Between a switch handle's flat plastic back plate, 62.6 mm across, and a painted cabinet door, this part has to keep out dust and water jets to IP65. Taking the handle's axis as centre, two screw collars 6.4 mm across stand 25 mm above and below it and hold the plate exactly 1 mm off the door. A latch inside sweeps out to 15.1 mm from the axis in the same gap, and the tip of a lock pin, under 3 mm thick there, dips into it 21.5 mm to the left. One goes on each of 30,000 handles a year.

The gap is fixed at 1 mm by the collars, so the sheet's thickness sets the squeeze. I take closed-cell foam 1.5 mm thick, which is pressed by a third: enough to follow a painted door without bowing the plate. Closed cells do not soak up water.

The outside matches the plate at 62.6 mm. The centre hole is 32 mm across and clears the latch's sweep by 0.9 mm. Two 6.4 mm holes fit round the screw collars, and a 4 mm hole lets the lock pin's tip through.

The narrowest web, outside the screw collars, is 3.1 mm. That is wide enough to cut cleanly with a steel-rule die, which is all the tooling this flat shape needs. Adhesive on one face holds it to the plate until the handle is screwed on.

The part in build123d (millimetres):

```python
"""Door gasket."""

from build123d import *

CUT = Mode.SUBTRACT
BEZEL_R = 33.5
PLUNGER_X = -21.5
PLUNGER_R = 2
DOOR_SCREWS = [(0, 25), (0, -25)]
GASKET = 1.5
COLLAR_R = 3.2
LATCH_TRAVEL = 3.8
LATCH_RAMP = (8.5, 10.5, -2.7)
PLATE_R = BEZEL_R - 2.2


def discs(places, radius, mode=Mode.ADD):
    with Locations(*places):
        Circle(radius, mode=mode)


with BuildPart() as gasket:  # self-adhesive closed-cell foam, drawn unsqueezed
    with BuildSketch():
        Circle(PLATE_R)
        Circle(LATCH_RAMP[1] + LATCH_TRAVEL + 1.7, mode=CUT)
        discs([(PLUNGER_X, 0)], PLUNGER_R, CUT)
        discs(DOOR_SCREWS, COLLAR_R, CUT)
    extrude(amount=GASKET)

result = gasket.part
```
